Design the right shoulder of a tow tractor's hood. The lid rests on it, and it carries an emergency stop.

Datum: the ledge plane under the lid, on the centre line below the lid's front edge; x runs up the lid, y to the right, z out. In front, the corner plate's edge runs from (63, 255) through (63, 308) to (131, 358), then down to (201, 430, -76). The flank is at y 430. The hood's back plate crosses the ledge at x 789 and falls at 45°.

A lid seal 8 wide sits at y 279. Four rubber sockets for the lid's studs need 11 mm holes at y 267, x 115, 200, 490 and 720. The stop comes on its own plate, with two M4 screws 84 apart and a 27 A/F nut behind. It must face outward, near the front. A strip 128 × 16 will be welded underneath near the rear. Splash-proof; 300 a year.

Two faces are needed: one parallel to the lid for seal and sockets, and one turned outward for the stop. I fold both from one 3 mm S235 sheet, laser cut and powder coated with the chassis.

The ledge starts at y 250, so the seal and all four socket holes have metal on both sides. The fold follows a ridge from (122, 358) to (790, 326). Outside it the sheet drops at 45° to the flank, which turns the stop towards a person standing beside the tractor.

The stop sits 142 mm along the ridge and 56 mm down the slope. Its hole is 38 mm, because the 27 A/F nut measures 31 mm over its corners and has to pass through with the plate. The sheet is too thin for good M4 threads, so two clinch nuts take the plate's screws.

A slot of 116 × 6 lies near the rear; the welded strip closes it from below.

CAD program (build123d, mm):

```python
"""Right shoulder. The origin is the front edge of the lid's top, on the centre line: the brief's datum, the ledge, lies at z -84.5."""

import math
from build123d import *

HALF_WIDTH = 430
DECK_Z = 590
DOOR_X = (-662, -334)
DOOR_T = 3
PADDLE_AT = (-498, 762)
PADDLE_PITCH = (87, 80)
FRONT_WALL_T = 8
FRONT_WALL_X = DOOR_X[0] - FRONT_WALL_T
NOSE_X = -1209
NOSE_Z = 178
NOSE_LEAN = 5
NOSE_H = 756
SKIN_T = 2
CORNER_X = 88
CORNER_Y = 308
CORNER_ANGLE = 38
LID_SLOPE = 15
LID_DROP = 79
STUD_X, STUD_Y, LID_GAP = (115, 200, 490, 720), 267, 5.5
SHOULDER_T, SHOULDER_Y, RIDGE, SHOULDER_FOLD = 3, 250, ((122, 358), (790, 326)), 45
STOP_AT, STOP_PITCH, STOP_PLATE_T = (142, -56), 84, 2
SHOULDER_BUTTONS, SHOULDER_SLOT = [(391, -65), (483, -68), (576, -71)], (697, -82, 116, 6, -53)
BACK_AT = (-372, 1061)
BACK_SLOPE = 30
PANEL_HOLE = 22.3  # IEC 60947-5-1 button hole
BEAM_T = 2.5
BEAM_TOP = (1198, 12.7)
BEAM_UNDER = (1136, 15.3)
HATCH_AT = (30, -222)
HATCH_SWEEP = 10
HATCH_PITCH = (155, 74)
HATCH_T = 1.5
YOKE_AT = (34, -385)
YOKE_PITCH = 50
BOX_X = (-285, 272)
BOX_Y = 375
BOX_TOP = 802
BOX_T = 2
SKIRT_GAP = 4
LID_SCREW_DROP = 12
LID_SCREW_Y = 200
TRAY_T = 2
TRAY_LIFT = 15
DRIVE_PLATE, DRIVE_PLATE_Z = (490, 240, 8), 705
ON_TRAY = {"Computer": (170, 230, 66, [4], 110, -205), "Safety controller": (110, 150, 60, [10, 9], -100, -245), "Ethernet switch": (100, 170, 44, [11], -100, -58),
           "Vehicle controller": (110, 150, 40, [7, 6], 130, 10), "Radio": (70, 100, 30, [2], 150, 162), "Inertial unit": (50, 50, 24, [1], 10, 90), "Converter": (90, 90, 44, [2], 120, 282),
           "Pendant receiver": (80, 80, 30, [3], -120, 103)}
ON_DRIVE_PLATE = {"Traction inverter": (170, 212, 70, [7, 2], -15, -120), "Steering drive": (110, 130, 44, [5], 45, 145), "Contactor": (70, 64, 70, [3], -70, 65),
                  "Main fuse": (40, 70, 30, [2], -70, 170), "Steering fuse": (40, 36, 26, [2], 45, 33)}
CLINCH_HOLE = 5.4
CUT = Mode.SUBTRACT
UNDER = (Align.CENTER, Align.CENTER, Align.MAX)
UP = (0, 0, 1)
DOWN = (0, 0, -1)
LEFT = (0, -1, 0)
AHEAD = (-1, 0, 0)
ASTERN = (1, 0, 0)
FLIP = Rot(180, 0, 0)


def sin(angle):
    return math.sin(math.radians(angle))


def cos(angle):
    return math.cos(math.radians(angle))


def tan(angle):
    return math.tan(math.radians(angle))


def facing(at, way, along=None):
    """A place whose z points that way."""
    return Plane(at, x_dir=along, z_dir=way).location


def across(place):
    """The same place on the other side of the tractor."""
    plane = Plane(place)
    return facing(*[Vector(v.X, -v.Y, v.Z) for v in (plane.origin, plane.z_dir, plane.x_dir)])


def both(*places):
    return [*places, *map(across, places)]


def spots(frame, points, z=0):
    return [frame * Pos(x, y, z) for x, y in points]


def grid(x, y):
    return [(i * x / 2, j * y / 2) for i in (-1, 1) for j in (-1, 1)]


def pair(y, x=0):
    return [(x, -y / 2), (x, y / 2)]


def each(frames, places):
    return [frame * place for frame in frames for place in places]


def within(frame, plane):
    """A plane in the coordinates of a frame."""
    return Plane(frame.inverse() * plane.location)


def meet(a, b, c):
    """The point that three planes share."""
    p, q, r = a.z_dir, b.z_dir, c.z_dir
    return (q.cross(r) * p.dot(a.origin) + r.cross(p) * q.dot(b.origin) + p.cross(q) * r.dot(c.origin)) / p.dot(q.cross(r))


def bounded(plane, *edges):
    """The corners of a facet that other planes bound in turn."""
    return [meet(plane, a, b) for a, b in zip(edges, [*edges[1:], edges[0]])]


def at_x(x):
    return Plane.YZ.offset(x)


def at_y(y):
    return Plane.XZ.offset(-y)


def face_through(points, radii):
    """A flat face through points in space, with corner radii."""
    runs = []
    for k, (p, r) in enumerate(zip(points, radii)):
        a, b = (points[k - 1] - p).normalized(), (points[(k + 1) % len(points)] - p).normalized()
        half = a.get_angle(b) / 2
        runs.append((p + a * (r / tan(half)), p + (a + b).normalized() * (r / sin(half) - r), p + b * (r / tan(half))) if r else (p,))
    edges = []
    for run, then in zip(runs, runs[1:] + runs[:1]):
        edges += [Edge.make_three_point_arc(*run)] if len(run) > 1 else []
        edges += [Edge.make_line(run[-1], then[0])] if (run[-1] - then[0]).length > 1e-6 else []
    return Face(Wire(edges))


def folded(t, inward, *panels, r=None):
    """Sheet t thick behind panels that are given by their corners, bent to the inside radius r wherever two share an edge. inward: the first panel's metal side."""
    r = r or t
    panels = [[Vector(p) for p in panel] for panel in panels]
    sides = lambda panel: list(zip(panel, panel[1:] + panel[:1]))
    normal = lambda panel: sum((a.cross(b) for a, b in sides(panel)), Vector()).normalized()
    if normal(panels[0]).dot(Vector(inward)) > 0:
        panels[0].reverse()
    bends = []
    for j in range(1, len(panels)):
        i, a, b, c, d = next((i, a, b, c, d) for i in range(j) for a, b in sides(panels[i]) for c, d in sides(panels[j])
                             if max((p - a).cross((b - a).normalized()).length for p in (c, d)) < 1e-4 and (a + b - c - d).length < (b - a).length + (d - c).length - 1)
        if (b - a).dot(d - c) > 0:
            panels[j].reverse()
        bends.append((i, j, a, (b - a).normalized()))
    normals, knees = [normal(panel) for panel in panels], []
    for i, j, a, axis in bends:
        ways = normals[i].cross(axis), axis.cross(normals[j])
        convex = ways[1].dot(normals[i]) < 0
        radius = r + t * convex
        back = radius * tan(normals[i].get_angle(normals[j]) / 2)
        for k, way in zip((i, j), ways):
            kept = []
            for p, q in sides(panels[k]):
                u, v = (p - a).dot(way) - back, (q - a).dot(way) - back
                kept += [p] * (u >= 0) + ([p + (q - p) * (u / (u - v))] if u * v < 0 else [])
            panels[k] = kept
        knees.append((ways, back, radius, -1 if convex else 1))
    solids = [Solid.extrude(face_through(panel, [0] * len(panel)), n * -t) for panel, n in zip(panels, normals)]
    for (i, j, a, axis), (ways, back, radius, hand) in zip(bends, knees):
        spans = [[(p - a).dot(axis) for p in panels[k] if abs((p - a).dot(way) - back) < 1e-4] for k, way in zip((i, j), ways)]
        start, end = max(map(min, spans)), min(map(max, spans))
        centre = a + axis * start + ways[0] * back + normals[i] * (hand * radius)
        rays = [n * -hand for n in (normals[i], (normals[i] + normals[j]).normalized(), normals[j])]
        inner, outer = ([centre + ray * size for ray in rays] for size in (r, r + t))
        section = Wire([Edge.make_three_point_arc(*inner), Edge.make_line(inner[2], outer[2]), Edge.make_three_point_arc(*outer[::-1]), Edge.make_line(outer[0], inner[0])])
        solids.append(Solid.extrude(Face(section), axis * (end - start)))
    return solids[0].fuse(*solids[1:], tol=1e-5)


def drill(places, d, depth, frame=Location(), start=0):
    """Holes under places that are given outside the piece's frame."""
    with Locations(*[frame.inverse() * place * Pos(0, 0, -start) for place in places]):
        Cylinder(d / 2, depth - start, align=UNDER, mode=CUT)


def clinch(host, t, frame):
    drill(CLINCHED[host], CLINCH_HOLE, t, frame)


def slot(x, y, length, width, angle=0, mode=CUT):
    with Locations((x, y)):
        SlotOverall(length, width, rotation=angle, mode=mode)


NOSE = Pos(NOSE_X, 0, NOSE_Z) * Rot(0, NOSE_LEAN, 0)
LID = Pos((NOSE * Pos(0, 0, NOSE_H)).position) * Rot(0, -LID_SLOPE, 0)
BACK = Pos(BACK_AT[0], 0, BACK_AT[1]) * Rot(0, BACK_SLOPE, 0)
FLANK = at_y(-HALF_WIDTH).location
NOSE_FRONT = NOSE * facing((0, 0, 0), AHEAD, LEFT)
CORNER = NOSE * facing((CORNER_X, -CORNER_Y, 0), (-sin(CORNER_ANGLE), -cos(CORNER_ANGLE), 0), (cos(CORNER_ANGLE), -sin(CORNER_ANGLE), 0))
LEDGE = LID * Pos(0, 0, -LID_DROP - LID_GAP)
RIDGE_WAY = (RIDGE[1][0] - RIDGE[0][0], RIDGE[0][1] - RIDGE[1][1], 0)
SHOULDER = LEDGE * facing((RIDGE[0][0], -RIDGE[0][1], 0), UP, RIDGE_WAY) * Rot(SHOULDER_FOLD, 0, 0)
TOP = facing((0, 0, BEAM_TOP[0]), (0, sin(BEAM_TOP[1]), cos(BEAM_TOP[1])), ASTERN)
UNDERSIDE = facing((0, 0, BEAM_UNDER[0]), (0, sin(BEAM_UNDER[1]), cos(BEAM_UNDER[1])), ASTERN)
PADDLE_HOLES = spots(Pos(0, 0, 2), grid(*PADDLE_PITCH))
PADDLES = [FLANK * Pos(*PADDLE_AT), across(FLANK * Pos(*PADDLE_AT)) * Rot(0, 0, 180)]
PADDLE_SCREWS = each(PADDLES, PADDLE_HOLES)
YOKES = both(UNDERSIDE * Pos(*YOKE_AT) * FLIP)
YOKE_SCREWS = each(YOKES, spots(Pos(0, 0, 5), [(-YOKE_PITCH / 2, 0), (YOKE_PITCH / 2, 0)]))
SIDE_BUTTONS = spots(SHOULDER, SHOULDER_BUTTONS)
STOP_PLATES = both(SHOULDER * Pos(*STOP_AT))
STOPS = each(STOP_PLATES, [Pos(0, 0, STOP_PLATE_T)])
STOP_SCREWS = each(STOPS, [Pos(-STOP_PITCH / 2, 0), Pos(STOP_PITCH / 2, 0)])
STUDS = both(*spots(LID, [(x, -STUD_Y) for x in STUD_X], -LID_DROP))
BOX_SIDE, BOX_BACK = at_y(-BOX_Y).location, at_x(BOX_X[1]).location
BOX_MID = sum(BOX_X) / 2
LID_PINS = both(*spots(BOX_SIDE, [(x, BOX_TOP - LID_SCREW_DROP) for x in (BOX_X[0] + 25, BOX_X[1] - 25)]))
BOX_LID_SCREWS = each(LID_PINS, [Pos(0, 0, SKIRT_GAP + BOX_T)]) + spots(BOX_BACK, [(y, BOX_TOP - LID_SCREW_DROP) for y in (-LID_SCREW_Y, LID_SCREW_Y)], BOX_T)
TRAY_AT = Pos(BOX_MID, 0, DECK_Z + BOX_T + TRAY_LIFT + TRAY_T)
PLATE_AT = facing((FRONT_WALL_X - DRIVE_PLATE[2], 0, DRIVE_PLATE_Z), AHEAD, DOWN)
UNITS = {name: (row, plate * Pos(*row[4:])) for plate, table in ((TRAY_AT, ON_TRAY), (PLATE_AT, ON_DRIVE_PLATE)) for name, row in table.items()}
TRAY_UNIT_SCREWS, PLATE_UNIT_SCREWS = ([screw for name in table for screw in spots(UNITS[name][1], pair(table[name][1] + 12), 3)] for table in (ON_TRAY, ON_DRIVE_PLATE))
HATCHES = both(TOP * Pos(*HATCH_AT) * Rot(0, 0, HATCH_SWEEP - 90))
HATCH_HOLES = [(k * HATCH_PITCH[0], j * HATCH_PITCH[1] / 2) for k in (-1, 0, 1) for j in (-1, 1)]
HATCH_SCREWS = each(HATCHES, spots(Pos(0, 0, HATCH_T), HATCH_HOLES))
CLINCHED = {  # sheets too thin to tap, and the places of the nuts that are pressed into them
    **{host: [place * Pos(0, 0, -grip) * FLIP for place in places[k * len(places) // 2:(k + 1) * len(places) // 2]] for k in (0, 1) for host, places, grip in (
        (f"Door-{k + 1}", PADDLE_SCREWS, 2 + DOOR_T), (("Left shoulder-1", "Right shoulder-1")[k], STOP_SCREWS, STOP_PLATE_T + SHOULDER_T),
        (f"Beam floor-{k + 1}", YOKE_SCREWS, 5 + BEAM_T), (("Left beam-1", "Right beam-1")[k], HATCH_SCREWS, HATCH_T + BEAM_T))},
    **{host: [STUDS[k] * Pos(0, 0, SKIN_T) for k in studs] for host, studs in (("Front lid-1", (0, 1, 4, 5)), ("Rear lid-1", (2, 3, 6, 7)))},
    "Box lid-1": each(BOX_LID_SCREWS[:4], [Pos(0, 0, -BOX_T) * FLIP]), "Box rear-1": each(BOX_LID_SCREWS[4:], [Pos(0, 0, -2 * BOX_T) * FLIP]),
    "Electronics tray-1": each(TRAY_UNIT_SCREWS, [Pos(0, 0, -3 - TRAY_T) * FLIP])}


def shoulder(buttons):
    ledge, slope, facet, rear = (within(LID, Plane(frame)) for frame in (LEDGE, SHOULDER, CORNER, BACK * Pos(0, 0, SHOULDER_T * cos(LID_SLOPE + BACK_SLOPE))))
    flange = within(LID, Plane(NOSE_FRONT).offset(-CORNER_X))
    with BuildPart() as sheet:
        add(folded(SHOULDER_T, DOWN, bounded(ledge, at_y(-SHOULDER_Y), flange, facet, slope, rear), bounded(slope, ledge, facet, at_y(-HALF_WIDTH), rear)))
        with BuildSketch(slope):
            slot(*SHOULDER_SLOT, mode=Mode.ADD)
            with Locations(STOP_AT):
                Circle(19)
        extrude(amount=-SHOULDER_T, mode=CUT)
        clinch("Left shoulder-1", SHOULDER_T, LID)
        drill(STUDS[:4], 11, LID_GAP + SHOULDER_T, LID)
        if buttons:
            drill(SIDE_BUTTONS, PANEL_HOLE, SHOULDER_T, LID)
    return sheet.part


result = mirror(shoulder(False), Plane.XZ)
```
